Job: the long members of the floor frame under a lifting transfer. Two parallel runs, each 6,880 long, tie together the bearings of three lift shafts and the lift motor.

Take x from a run's right-hand end, going left. Crosswise sleepers, 76 wide with tops 70 above the floor, lie at x 500, 2,930, 3,270, 3,980 and 6,530. The frame stands on feet beside them, at x 430, 3,000, 3,340, 4,050 and 6,600. Bearing blocks stand on top at x 480, 3,410 and 6,550, on pads 220 × 76. The middle block presses down with up to 9 kN a run. The lift's push rod strains the frame lengthwise with 12.5 kN.

Conveyor frames pass over the runs 192 above the floor. Steel comes in 6 m bars, and the paint is done after welding. We build twenty frames a year, so 40 runs.

Bars of 6 m cannot make a run of 6,880, so each is two equal lengths of 3,440, butt-welded. One saw setting then serves all four pieces of a frame.

Height is limited to 122 between sleepers and conveyor. Hollow section 50.8 × 114.3 × 4.76 uses most of it and leaves 7.7 above. It stands on edge, where it is stiffest.

The middle bearing lies 70 from one foot and 640 from the next: 9 kN × 70 × 640 / 710 = 0.57 kN·m. With 38,000 mm³ that is about 15 MPa, low enough for the butt weld, which lies only 30 from this bearing. The bearing's pad lies across that weld, from x 3,300 to 3,520, so the weld is ground flush on top before the pad goes on: a bead left standing would hold the pad off the rail. The lengthwise 12.5 kN adds under 10 MPa even if one run takes it all.

S235 section is square, weldable stock. The rail needs no holes, since pads and sleepers are welded on; it is sawn, and bevelled at the joint, where the 4.76 wall has to be welded through from outside. Square ends butted together would leave the inner part of the wall unfused. The bevel runs all round at 30° and leaves a nose of 1, thin enough to melt through. The outer end stays square, so one of a run's two lengths is turned end for end, and they meet in a V of 60°.

CAD program (CadQuery, mm):

```python
"""Base rail: one of a run's two equal lengths, drawn on end. Its length runs up z from the joint, where it is bevelled, and its height lies along y."""

import math

import cadquery as cq

WALL = 4.76
RAIL_W = 50.8
RAIL_H = 114.3
RAIL_L = 3440
BEVEL, NOSE = 30, 1  # degrees from the sawn face, and the wall left square inside it


def section(inset):
    """The rail's outline, drawn in by inset all round."""
    return (
        cq.Sketch()
        .rect(RAIL_W - 2 * inset, RAIL_H - 2 * inset)
        .vertices()
        .fillet(2 * WALL - inset)
    )


bevel_in = WALL - NOSE
bevel_up = bevel_in * math.tan(math.radians(BEVEL))

# for the butt weld
joint = cq.Workplane("XY").placeSketch(section(bevel_in)).extrude(bevel_up, taper=BEVEL - 90)

piece = (
    cq.Workplane("XY", origin=(0, 0, bevel_up))
    .placeSketch(section(0))
    .extrude(RAIL_L - bevel_up)
    .union(joint)
)
bore = cq.Workplane("XY").placeSketch(section(WALL)).extrude(RAIL_L)

result = piece.cut(bore)
```
